- Rear part of a humanoid robot's shoe; the same piece for left and right. 400 a year.
- Origin at the ankle centre, x forward, z up; the floor is at z = −70.
- Foot plate: top at z = −50, 6 mm thick, rear edge at x = −99.5. Tapping screws, 4.2 mm across, come up through it at x = −68 and −92, y = ±20, with 13.5 mm of length above it.
- Rubber tread: top at z = −62, up to 104 mm wide, reaching back to x = −103.
- Middle cover: the seam in side view runs through (1, −48), (−18, −24) and (−22, 40).
- Ankle: two rods with 20 mm ends, centred at z = 0, rise at x = −42, y = ±22. They need free space as the foot tilts 45° in pitch and 25° in roll.
- Load: when the robot rocks back, up to 600 N can reach the lower rear edge through the tread.
- Kicks and falls, dry floors.

The hard case is the robot's weight on the rear edge, which tries to lift the cover off the plate. With 600 N at about x = −101, the rear screws must hold 600 × 33/24 = 825 N, or some 410 N each. That is why one pair sits at x = −92, close behind the tip. In a plastic boss 8.4 mm across, round a 4.2 mm screw, that makes about 10 MPa of tension.

PC-ABS takes kicks, and moulding suits 400 a year. The wall is 2.5 mm. The mould opens upward, so the sides lean in and the four bosses, 8.4 mm across, stand along the pull on the foot plate.

The lower edge ends 0.25 mm above the tread. The plate's rear edge lies close inside the wall and backs it.

The top is open from x = −58 forward, about 76 mm wide there, so the rod ends move freely. The facets bulge to 112 mm beside the ankle. A shallow recess crosses the heel's top.

CAD program (build123d, mm):

```python
"""Heel cover."""

import functools
import math
from itertools import pairwise
from types import SimpleNamespace
from build123d import *

ANKLE_HEIGHT = 70
WALL = 2.5  # shells
SEAM = 0.5
DRAFT, PIN_DRAFT, SHUT_OFF = (math.tan(math.radians(angle)) for angle in (1, 0.6, 3))
X, Y, Z = Vector(1, 0, 0), Vector(0, 1, 0), Vector(0, 0, 1)


def facing(origin, normal, across=None):
    """A plane by its normal; its x is the link's x where that can be, else its y."""
    normal = Vector(normal)
    return Plane(origin, x_dir=across or (Y if abs(normal.X) > 0.9 else X - normal * normal.X), z_dir=normal)


def inset(rings, wall):
    """Rings of corners or control points, moved into their body by a wall. The first and the last stay in their planes."""
    moved = []
    for i, ring in enumerate(rings):
        moved.append([])
        for k, p in enumerate(ring):
            onward = [b[k] - a[k] for a, b in pairwise(rings[i - 1:i + 2])] if 0 < i < len(rings) - 1 else [sum(((a - p).cross(b - p) for a, b in pairwise(ring + ring[:1])), Vector())]
            normals = [side.cross(on).normalized() for side in (p - ring[k - 1], ring[(k + 1) % len(ring)] - p) for on in onward]
            out = sum(normals, Vector()) / len(normals)
            moved[-1].append(p - out * (wall / out.dot(out)))
    return moved


def faceted(rings):
    """A solid with flat facets from each ring of corners to the next."""
    return Solid.make_loft([Wire.make_polygon(ring) for ring in rings], ruled=True)


def outline(*corners):
    """A face through corners (u, v); a third number rounds that corner."""
    spots, edges = [Vector(c[0], c[1]) for c in corners], []
    if sum(a.cross(b).Z for a, b in zip(spots, spots[1:] + spots[:1])) < 0:
        return outline(*corners[::-1])
    turns = []
    for k, (p, c) in enumerate(zip(spots, corners)):
        a, b = (spots[k - 1] - p).normalized(), (spots[(k + 1) % len(spots)] - p).normalized()
        half, r = math.acos(max(a.dot(b), -1)) / 2, sum(c[2:])
        turns.append([p + a * (r / math.tan(half)), p + (a + b).normalized() * (r / math.sin(half) - r), p + b * (r / math.tan(half))] if r else [p])
    for here, there in zip(turns, turns[1:] + turns[:1]):
        edges += [Edge.make_three_point_arc(*here)] if len(here) > 1 else []
        edges += [Edge.make_line(here[-1], there[0])] if (here[-1] - there[0]).length > 1e-6 else []
    return Face(Wire(edges))


def prism(axis, start, end, *corners):
    """An outline drawn out along an axis. Its corners are (y, z) along X, (x, z) along Y and (x, y) along Z."""
    plane = Plane.YZ if axis is X else Plane.XZ if axis is Y else Plane.XY
    return Solid.extrude(Pos(axis * start) * (plane * outline(*corners)), axis * (end - start))


def rod(origin, way, d, start, end):
    return Solid.make_cylinder(d / 2, end - start, facing(Vector(origin) + Vector(way) * start, way))


def cone(origin, way, d, start, end, draft=DRAFT):
    """A rod that is d across at its origin and widens along its way."""
    return Solid.make_cone(d / 2 + draft * start, d / 2 + draft * end, end - start, facing(Vector(origin) + Vector(way) * start, way))


def wedge(axis, start, end, *corners, draft=DRAFT):
    """A prism that widens toward its end, as a mould's steel does."""
    spots = [Vector(c[0], c[1]) for c in corners]
    turn, by, wide = math.copysign(1, sum(a.cross(b).Z for a, b in zip(spots, spots[1:] + spots[:1]))), draft * abs(end - start), []
    for before, p, after, corner in zip(spots[-1:] + spots, spots, spots[1:] + spots[:1], corners):
        a, b = (p - before).normalized(), (after - p).normalized()
        q = p + (a + b).cross(Z) * (turn * by / (1 + a.dot(b)))
        wide.append((q.X, q.Y, *(r + math.copysign(by, turn * a.cross(b).Z) for r in corner[2:])))
    plane = Plane.YZ if axis is X else Plane.XZ if axis is Y else Plane.XY
    return Solid.make_loft([(Pos(axis * at) * (plane * outline(*shape))).outer_wire() for at, shape in ((start, corners), (end, wide))], ruled=True)


def block(x0, x1, y0, y1, z0, z1):
    return Solid.make_box(x1 - x0, y1 - y0, z1 - z0, Plane((x0, y0, z0)))


def beyond(origin, way, start=0.0):
    """All that lies past a plane."""
    return facing(origin, Vector(way).normalized()) * block(-700, 700, -700, 700, start, 700)


def polar(r, angle):
    return r * math.cos(math.radians(angle)), r * math.sin(math.radians(angle))


def leaning(angle):
    """The direction in the link's side view, so many degrees up from forward."""
    return Vector(polar(1, angle)[0], 0, polar(1, angle)[1])


def top_view(z):
    return Plane.XY.offset(z)


def oblong(u0, u1, v0, v1, r=0):
    return outline((u0, v0, r), (u1, v0, r), (u1, v1, r), (u0, v1, r))


def spots(way, *points):
    return [facing(p, way) for p in points]


SHOE_HEM = -62
SHOE = [(-103, 33, -37, 26, -32), (-92, 48, -32, 33, -24), (-70, 52, -30, 35, -14), (-12, 52, -34, 36, -17), (30, 52, -38, 16, 30), (53, 52, -39, 13, 26), (68, 52, -40, 19, 4), (90, 54, -41, 23, -7),
        (142, 54, -42, 30, -22), (174, 45, -44, 27, -29), (191, 25, -48, 16, -40)]
SHOE_BOSSES = ([(-66, -58, -2, 56), (-50, -51, -4, 55.5), (-36, -45, -16, 54.5), (-28, -42, -23, 42)], [(-66, 77, 141, 58), (-42, 85, 131, 57), (-33, 99, 122, 39)])  # on heel and toe: z, x from, to, half width


def octagon(plane, u0, u1, v0, v1, bevel):
    corners = [(u1, v0 + bevel), (u1, v1 - bevel), (u1 - bevel, v1), (u0 + bevel, v1), (u0, v1 - bevel), (u0, v0 + bevel), (u0 + bevel, v0), (u1 - bevel, v0)]
    return [plane.from_local_coords(corner) for corner in corners]


@functools.cache
def foot_skin(wall=0.0):
    rings = []
    for k, (x, wide, side, narrow, top) in enumerate(SHOE):
        end, left = (k == 0) - (k == len(SHOE) - 1), [(wide - 2 * DRAFT * (z - SHOE_HEM), z) for z in (-ANKLE_HEIGHT, side)] + [(narrow, top)]
        rings.append([Vector(x + end * (wall + 2 * DRAFT * (z - SHOE_HEM)), s * y, z) for s in (1, -1) for y, z in left[::s]])
    bosses = [[octagon(top_view(z), start, end, -wide, wide, 4) for z, start, end, wide in rows] for rows in SHOE_BOSSES]
    return faceted(inset(rings, wall)).fuse(*[faceted(inset(boss, wall)) for boss in bosses])


SHIN_WEB = 13
SOLE_TOP = -56
FOOT_PLATE = 6
SHIN_POSTS = spots(-Y, *[(x, -SHIN_WEB, z) for x, z in ((24, -112), (0, -345), (-39, -200))])
CALF_WELL = SHIN_POSTS[-1]  # a post of another part, which gets no gussets
SHOE_POSTS = {"heel": [(x, k * 20) for x in (-68, -92) for k in (-1, 1)], "toe": [(x, k * y) for x, y in ((142, 22), (178, 16)) for k in (-1, 1)],  # the pair at each tip holds the hem down against the floor
              "instep": [(62, -36), (62, 36)]}
POST_FLOOR = 2
REACH = 100
RECESS = 0.8


def cut_away(*solids):
    for solid in solids:
        add(solid, mode=Mode.SUBTRACT)


def part_of(shell, *regions, less=()):
    with BuildPart() as piece:
        add(shell)
        for region in regions:
            add(region, mode=Mode.INTERSECT)
        cut_away(*less)
    return piece.part


BOSS = 8.4
GUSSET, GUSSET_SLOPE = 1, 0.6
ANKLE_OPENING = [(-58, 38, 12), (12, 42, 30), (37, 31, 6)]
ANKLE_NOTCH = [(-34, 42), (-30, -14), (-16, -29, 10), (14, -29, 14), (36, -4, 10), (56, 42)]  # side view of the room into which the shin leans
HEEL_SEAM, TOE_SEAM = [(3, -72), (1, -48), (-18, -24), (-22, 40)], [(63, -72), (80, -36), (100, -24), (126, -22), (134, 40)]


def gussets(post):
    """Two crossed webs that brace a boss or a well against the wall."""
    ends = [(high, BOSS - 1 + 2 * GUSSET_SLOPE * (high - 2), GUSSET + 2 * PIN_DRAFT * (high - 2)) for high in (2, 48)]
    return [Solid.make_loft([(post.offset(high) * oblong(-long / 2, long / 2, -thick / 2, thick / 2).rotate(Axis.Z, turn)).outer_wire() for high, long, thick in ends], ruled=True) for turn in (0, 90)]


def moulding(skin, parting, side, wells=(), bosses=(), outside=(), inside=(), head=(6.5, 3.4, POST_FLOOR), ribs=()):
    """wells take screws from outside, bosses take them from inside; in a shell with ribs both have gussets. The cavity's steel forms what is cut `outside`, the core's what is cut `inside`."""
    plane, (wide, hole, floor) = facing(parting.origin, parting.z_dir * side).offset(SEAM / 2), head
    wells = [p for p in wells if p.z_dir.dot(plane.z_dir) > 0.9]
    pins = [cone(p.origin, p.z_dir, wide, floor, REACH, PIN_DRAFT).fuse(rod(p.origin, p.z_dir, hole, -0.5, floor)) for p in wells]
    stand = lambda p, d, high: cone(p.origin, p.z_dir, d, 0, high, PIN_DRAFT).fuse(*gussets(p)) if ribs and p is not CALF_WELL else cone(p.origin, p.z_dir, d, 0, high, PIN_DRAFT)
    posts = [stand(p, wide + 3.6, REACH) for p in wells] + [stand(p, BOSS, 50).cut(cone(p.origin, p.z_dir, 3.6, 0, 50, -PIN_DRAFT)) for p in bosses]
    ribs = [rib.cut(*[rod(p.origin, p.z_dir, BOSS - 2, 0, 50) for p in bosses]) for rib in ribs] if bosses else ribs
    return SimpleNamespace(parting=plane, form=part_of(skin(), beyond(plane.origin, plane.z_dir), less=[*outside, *pins]), rooms=[skin(WALL).cut(*posts, *ribs), *inside], lips=[])


def shoe_shell(name):
    """Heel and toe cap lie under the edges of the instep."""
    both = lambda corners: [(x, k * y, r) for k in (1, -1) for x, y, r in corners[::k]]
    recess = lambda *corners: wedge(Z, -32, 32, *corners, draft=SHUT_OFF).cut(foot_skin(RECESS))
    ankle = [wedge(Z, -42, 40, *both(ANKLE_OPENING), draft=SHUT_OFF), prism(Y, -60, 60, *ANKLE_NOTCH)]
    instep = lambda seam: prism(Y, -70, 70, *[(x + k * seam, z + seam) for k, line in ((1, HEEL_SEAM), (-1, TOE_SEAM)) for x, z in line[::-k]])
    bosses = spots(Z, *[(x, y, SOLE_TOP + FOOT_PLATE) for x, y in SHOE_POSTS[name]])
    if name == "instep":
        outside = [*ankle, beyond(X * -22, leaning(177)), beyond(X * 136, leaning(3)), *[recess(*[(x, y + v, r) for x, v, r in both([(58, 0.5, 0.4), (120, 0.5, 0.4)])]) for y in (-9, 9)]]
        return moulding(foot_skin, top_view(SHOE_HEM), 1, (), bosses, outside, [block(-40, 150, -65, 65, -65, 35).cut(instep(SEAM))])
    outside = [*ankle, beyond(X * 30, X), recess(*both([(-89, 27, 2), (-74, 29, 2)]))] if name == "heel" else [beyond(X * 30, -X)]
    return moulding(foot_skin, top_view(SHOE_HEM), 1, (), bosses, [instep(0), *outside])


shell = shoe_shell("heel")

with BuildPart() as piece:
    add(shell.form)
    cut_away(*shell.rooms)
    for lip in shell.lips:
        add(lip)

result = piece.part
```
